Cables and air lines reach a robot's arm carriage by a chain behind its plate and leave by a chain that hangs in front; this piece carries both chain ends and covers the lines between them, 300 a year. From the 12 mm plate's top outer corner and rear face, M4 threads lie 6 mm forward: in the top edge 8.5 and 28.5 mm inboard, and in the outer edge 48.5 mm down. The rear chain, 46 mm wide, is centred 155 mm behind and leaves outward; two M4 screws, 20 mm apart, hold it 17 mm inboard under a 16.5 mm spacer, and its pull runs 33.5 mm below the top edge. The front chain, also 46 mm wide, is centred 156 mm forward with its back in the outer edge's plane and two M4 screws, also 20 mm apart, 107.5 mm down; a sliding cover passes 43.5 mm inboard, a guard on the outer edge, from the rear face to 66 mm forward, starts 61.5 mm down, and each chain pulls with up to 20 N.

Both chain ends need firm seats, and the lines between them need a roof and an outer wall. One folded sheet gives all of that: 1.5 mm DC01, laser-cut, bent and powder coated.

The roof lies on the plate's top edge and runs 319 mm from back to front. The outer wall lies on the plate's side edge, so its inside is already in the plane of the front chain's back. A sloping panel and a front face close the nose round that chain. The inner side stays open for laying the lines, and the roof's inner edge keeps 9 mm from the sliding cover.

The outer wall stops 127 mm behind the plate, because the rear chain leaves sideways from 132 mm. The roof goes on alone as a 32 mm wide tongue. The chain's 20 N pull outward, 34 mm below the middle of the sheet, twists it: 20 x 34 / 24 = 28 MPa in shear. The same load downward would bend it to 20 x 28 / 12 = 47 MPa. DC01 stands at least 80 MPa in shear and 140 MPa in bending before it yields.

The part in build123d (millimetres):

```python
"""Runner duct. The plate's top outer corner is at x = 173.5, z = 235.5, and its rear face at y = 0; x points outward, y to the rear, z up."""

import math
from itertools import product as combinations
from build123d import *

X, Y, Z = Vector(1, 0, 0), Vector(0, 1, 0), Vector(0, 0, 1)
CUT = Mode.SUBTRACT


def about(middle, half):
    return middle - half, middle + half


CLEAR = {3: 3.4, 4: 4.5, 5: 5.5, 6: 6.6, 8: 9, 10: 11, 12: 14}
SKIN = 1.5
MOUNT_T = 12  # thickness of the carriage plate
PLATE_EDGE = 173.5
DUCT_TOP = 237
DUCT_X = (139, PLATE_EDGE + SKIN)
DUCT_FRONT = -182
DUCT_BACK = 186
DUCT_SCREWS = (145, 165)
DUCT_SIDE_SCREW = 187
DUCT_WALL = [(127, DUCT_TOP), (-133, DUCT_TOP), (DUCT_FRONT, 193), (DUCT_FRONT, 93), (-118, 93), (-118, 180), (127, 180)]
CHAIN = {"Wide": (36, 35, 70, 30), "Narrow": (22, 33, 46, 30)}
CHAIN_SCREWS = about(0, 10)
XCHAIN_Y = 155
YCHAIN_X, YCHAIN_Y, YCHAIN_Z = (156.5, 33.5), -156, (106, 494)  # fixed end, moving end


def grid(*axes):
    """Every point with these x, y and z; each is a number or several."""
    return list(combinations(*[a if isinstance(a, (tuple, list)) else [a] for a in axes]))


def shifted(values, by):
    return [v + by for v in values]


def across(axis, at):
    """The sketch plane across an axis: (y, z) for x, (x, z) for y, (x, y) for z."""
    return {"x": Plane.YZ.offset(at), "y": Plane.XZ.offset(-at), "z": Plane.XY.offset(at)}[axis]


def profile(outline):
    with BuildSketch(mode=Mode.PRIVATE) as sketch:
        Polygon(*[corner[:2] for corner in outline], align=None)
        for u, v, radius in (c for c in outline if len(c) > 2 and c[2]):
            fillet(sketch.vertices().sort_by_distance((u, v, 0))[0], radius)
    return sketch.face()


def prism(axis, span, *outlines, mode=Mode.ADD):
    """Extrudes outlines along an axis."""
    faces = [across(axis, min(span)) * (o if isinstance(o, Face) else profile(o)) for o in outlines]
    extrude(faces, amount=abs(span[1] - span[0]), dir={"x": X, "y": Y, "z": Z}[axis], mode=mode)


def slot(a, b, width):
    with BuildSketch(mode=Mode.PRIVATE) as sketch:
        with Locations(((a[0] + b[0]) / 2, (a[1] + b[1]) / 2)):
            SlotCenterToCenter(math.dist(a, b), width, rotation=math.degrees(math.atan2(b[1] - a[1], b[0] - a[0])))
    return sketch.face()


def boss(points, along, d, length, mode=Mode.ADD):
    with Locations(*[Plane(p, z_dir=along) for p in (points if isinstance(points, list) else [points])]):
        Cylinder(d / 2, length, align=(Align.CENTER, Align.CENTER, Align.MIN), mode=mode)


def drill(points, along, d, depth):
    boss(points, along, d, depth, CUT)


def folded(thickness, metal, panels, radius=None, beside=()):
    """Sheet metal from panels, each a list of corners in space. The metal lies on that side of the first panel.
    A panel is bent from the first earlier one that shares an edge; other shared edges, and those with panels beside, are seams."""
    radius = radius or thickness
    loops = [[Vector(p) for p in panel] for panel in [*panels, *beside]]
    edges = lambda loop: list(zip(loop, loop[1:] + loop[:1]))
    normal = lambda loop: sum((a.cross(b) for a, b in edges(loop)), Vector()).normalized()
    if normal(loops[0]).dot(metal) > 0:
        loops[0].reverse()
    meetings = []
    for j, loop in enumerate(loops):
        shared = [(i, a, b) for i in range(j) for a, b in edges(loops[i]) if (a, b) in edges(loop) or (b, a) in edges(loop)]
        if shared and shared[0][1:] in edges(loop):
            loop.reverse()
        meetings += [(i, j, a, b, k == 0 and j < len(panels)) for k, (i, a, b) in enumerate(shared) if i < len(panels)]
    faces, bends = [Face(Wire.make_polygon(loop)) for loop in loops], []
    for i, j, a, b, bent in meetings:
        along, n, m = (b - a).normalized(), normal(loops[i]), normal(loops[j])
        angle, outside = n.get_angle(m), n.cross(m).dot(along) > 0
        reach = (radius * bent + thickness * outside) * math.tan(math.radians(angle / 2)) + (0.2 if not bent and j < len(panels) else 0)
        for k, inward in ((i, n.cross(along)), (j, along.cross(m))):
            p, q = a - along * (reach + thickness), b + along * (reach + thickness)
            faces[k] = (faces[k] - Face(Wire.make_polygon([p - inward, q - inward, q + inward * reach, p + inward * reach]))).faces().sort_by(SortBy.AREA)[-1]
        if bent:
            bends.append((i, j, a, b, along, n, m, angle, outside, reach))
    solids = [Solid.extrude(face, normal(loop) * -thickness) for face, loop in zip(faces, loops[:len(panels)])]
    for i, j, a, b, along, n, m, angle, outside, reach in bends:
        runs = [[(Vector(v) - a).dot(along) for v in faces[k].vertices() if abs((Vector(v) - a).dot(inward) - reach) < 1e-4]
                for k, inward in ((i, n.cross(along)), (j, along.cross(m)))]
        start, end = max(0, *map(min, runs)), min((b - a).length, *map(max, runs))
        corner = lambda point: thickness * any(point in bend[2:4] for bend in bends if bend[1] != j)  # relief where two bends meet
        p, q = (a + n.cross(along) * reach + along * s for s in (start + corner(a), end - corner(b)))
        section = Face(Wire.make_polygon([p, q, q - n * thickness, p - n * thickness]))
        solids.append(Solid.revolve(section, angle, Axis(p - n * (radius + thickness), along) if outside else Axis(p + n * radius, -along)))
    add(solids)


def panel(axis, at, outline):
    """An outline's corners in space."""
    return [tuple(across(axis, at).from_local_coords(corner[:2])) for corner in outline]


def strip(axis, span, line):
    """Panels of one width that follow a line."""
    return [panel(axis, span[0], [a, b]) + panel(axis, span[1], [b, a]) for a, b in zip(line, line[1:])]


inner, outer = DUCT_X
(back, _), (brow, _), knee, foot = DUCT_WALL[:4]
roof = [(outer, brow), (outer, back), (outer - 4, back), (outer - 4, DUCT_BACK), (inner, DUCT_BACK), (inner, brow)]
face = [(outer, knee[1]), (outer, foot[1]), (outer - 12, foot[1]), (inner, foot[1] + 27), (inner, knee[1])]
with BuildPart() as duct:
    folded(SKIN, -X, [panel("x", outer, DUCT_WALL), panel("z", DUCT_TOP, roof), *strip("x", DUCT_X, DUCT_WALL[1:3]), panel("y", DUCT_FRONT, face)])
    tips = grid([-92 + 48 * k for k in range(3)], 207)
    prism("x", about(outer, SKIN), *[slot((y + 30, z + 5 * s), (y, z + 20 * s), 2.5) for y, z in tips for s in (1, -1)], mode=CUT)
    drill(grid(DUCT_SCREWS, -MOUNT_T / 2, DUCT_TOP) + grid(YCHAIN_X[0], shifted(CHAIN_SCREWS, XCHAIN_Y), DUCT_TOP), -Z, CLEAR[4], SKIN)
    drill(grid(outer, shifted(CHAIN_SCREWS, YCHAIN_Y), YCHAIN_Z[0] + CHAIN["Narrow"][0]) + [(outer, -MOUNT_T / 2, DUCT_SIDE_SCREW)], -X, CLEAR[4], SKIN)

result = duct.part
```
